Turning a motor's drive through a right angle and slowing it five times, this wheel sits on the upright rotor shaft of a small quadcopter. Measured down from the underside of the shaft's upper bronze bush, the pinion's axis lies at 3.6 mm and crosses the shaft's axis; the pinion has 9 teeth of module 0.3 with 0.35 profile shift and a tip radius of 1.7 mm, and reaches from 5.8 to 9 mm from that axis, while the shaft offers a knurled 2.2 mm seat above a 3 mm collar whose top is at 5 mm. The wheel passes at most 4.2 mN m at up to 10,600 rpm, hands 0.45 N of lift up to the bush, and has a radius of 8.3 mm free down to 3 mm and of 5 mm from there to the collar; 800,000 are needed a year.

A fifth of the pinion's speed means 45 teeth. They face down onto the pinion between radii of 6.7 and 7.7 mm, and each is shaped as the rack that rolls on the pinion at its radius, with 0.1 mm backlash. The tooth force is 4.2/7.2 = 0.58 N. On one tooth 0.65 high, 0.9 thick at its root and 1 wide that bends to about 3 MPa.

Acetal suits both the small teeth and the face that rubs on the bronze. That face is a 4 mm boss on top, 0.04 mm short of the bush. All the teeth point one way, so a plain two-part mould forms them.

The hub reaches down to the collar, which gives the 2.18 mm bore a long grip on the knurl; a small lead-in starts the shaft. The web is 0.8 mm thick and has six 2.6 mm holes. The rim is 15.8 mm across.

The part in build123d (millimetres):

```python
"""Crown wheel, in its place on the upright shaft: z points up, and z = 0 lies 1.6 mm above the underside of the upper bush."""

import math
from build123d import *

FINE_DRAFT = 0.6
WALL = 1.1
SHAFT_PRESS = 0.02
POD_H = 10.7
MOTOR_Z = -5.2
MODULE, PRESSURE_ANGLE, PINION_TEETH, CROWN_TEETH, PINION_SHIFT, BACKLASH = 0.3, 20, 9, 45, 0.35, 0.1
CROWN_IN, CROWN_OUT, CROWN_TIP, CROWN_ROOT, CROWN_BACK, CROWN_WEB, CROWN_HUB = 6.7, 7.7, 1.2, 1.85, -2.3, 0.8, 4.2
COLLAR_T = 0.8
CROWN_SEAT = 2.2
BUSH_L = 2
UPPER_BUSH_Z = -1.6
LOWER_BUSH_Z = WALL - POD_H
OIL_FILM = 0.04
END_PLAY = 0.2
RATIO = CROWN_TEETH / PINION_TEETH
CROWN_TOP, COLLAR_Z = UPPER_BUSH_Z - OIL_FILM, LOWER_BUSH_Z + BUSH_L + END_PLAY  # as in flight: lift and teeth push the wheel up


def polar(r, angle, about=(0, 0)):
    return about[0] + r * math.cos(math.radians(angle)), about[1] + r * math.sin(math.radians(angle))


def tan(angle):
    return math.tan(math.radians(angle))


def poly(points, inset=0):
    outline = Wire.make_polygon([(x, y, 0) for x, y in points])
    return Face(outline.offset_2d(-inset, kind=Kind.INTERSECTION) if inset else outline)


def whole(half, inset=0):
    """A symmetric outline from its half at positive x."""
    return poly([*half, *[(-x, y) for x, y in reversed(half) if x]], inset)


def pegs(spots, d, z0, z1, taper=FINE_DRAFT, mode=Mode.ADD, on=Plane.XY):
    """Round bosses, d across at z0, that narrow toward z1."""
    planes = [Plane(on.from_local_coords((x, y, z0)), z_dir=on.z_dir * math.copysign(1, z1 - z0)) for x, y in spots]
    high, base = abs(z1 - z0), (Align.CENTER, Align.CENTER, Align.MIN)
    with Locations(*planes):
        if taper:
            Cone(d / 2, d / 2 - high * tan(taper), high, align=base, mode=mode)
        else:
            Cylinder(d / 2, high, align=base, mode=mode)


def holes(spots, d, z0, z1, taper=0, on=Plane.XY):
    pegs(spots, d, z0, z1, taper, Mode.SUBTRACT, on)


def lead_in(spots, d, z, way, size=0.3, on=Plane.XY):
    """A chamfer at the mouth of holes that start at z and run up (1) or down (-1)."""
    holes(spots, d + 2 * size, z, z + way * (size + 0.1), 45, on)


def pinion_half_tooth(r):
    """Half the angle, in radians, that a pinion tooth fills at radius r, and the pressure angle there."""
    alpha = math.radians(PRESSURE_ANGLE)
    there = math.acos(min(1, MODULE * PINION_TEETH / 2 * math.cos(alpha) / r))
    return (math.pi / 2 + 2 * PINION_SHIFT * math.tan(alpha)) / PINION_TEETH + math.tan(alpha) - alpha - math.tan(there) + there, there


def crown_tooth_section(r):
    """At each radius a crown tooth is the rack that rolls on the pinion there."""
    rolling = r / RATIO
    half, alpha = pinion_half_tooth(rolling)
    width = lambda h: math.pi * r / CROWN_TEETH - rolling * half - BACKLASH / 4 + (h - rolling) * math.tan(alpha)
    return Plane.YZ.offset(r).from_local_coords(whole([(width(h), MOTOR_Z + h) for h in (CROWN_TIP, CROWN_ROOT + 0.03)]))


root = MOTOR_Z + CROWN_ROOT
with BuildPart() as tooth:
    loft([crown_tooth_section(r) for r in (CROWN_IN, CROWN_OUT)], ruled=True)
with BuildPart() as wheel:
    pegs([(0, 0)], 2 * CROWN_OUT + 0.4, CROWN_BACK, root, 0)
    holes([(0, 0)], 2 * CROWN_IN - 0.4, root, CROWN_BACK - CROWN_WEB)
    pegs([(0, 0)], CROWN_HUB, CROWN_BACK, COLLAR_Z + COLLAR_T)
    pegs([(0, 0)], CROWN_HUB - 0.2, CROWN_BACK, CROWN_TOP, 0)  # thrust face
    holes([polar(4.3, 60 * k) for k in range(6)], 2.6, CROWN_TOP, root)
    with PolarLocations(0, CROWN_TEETH):
        add(tooth.part)
    holes([(0, 0)], CROWN_SEAT - SHAFT_PRESS, CROWN_TOP, COLLAR_Z)
    lead_in([(0, 0)], CROWN_SEAT - SHAFT_PRESS, COLLAR_Z + COLLAR_T, 1, 0.2)

result = wheel.part
```
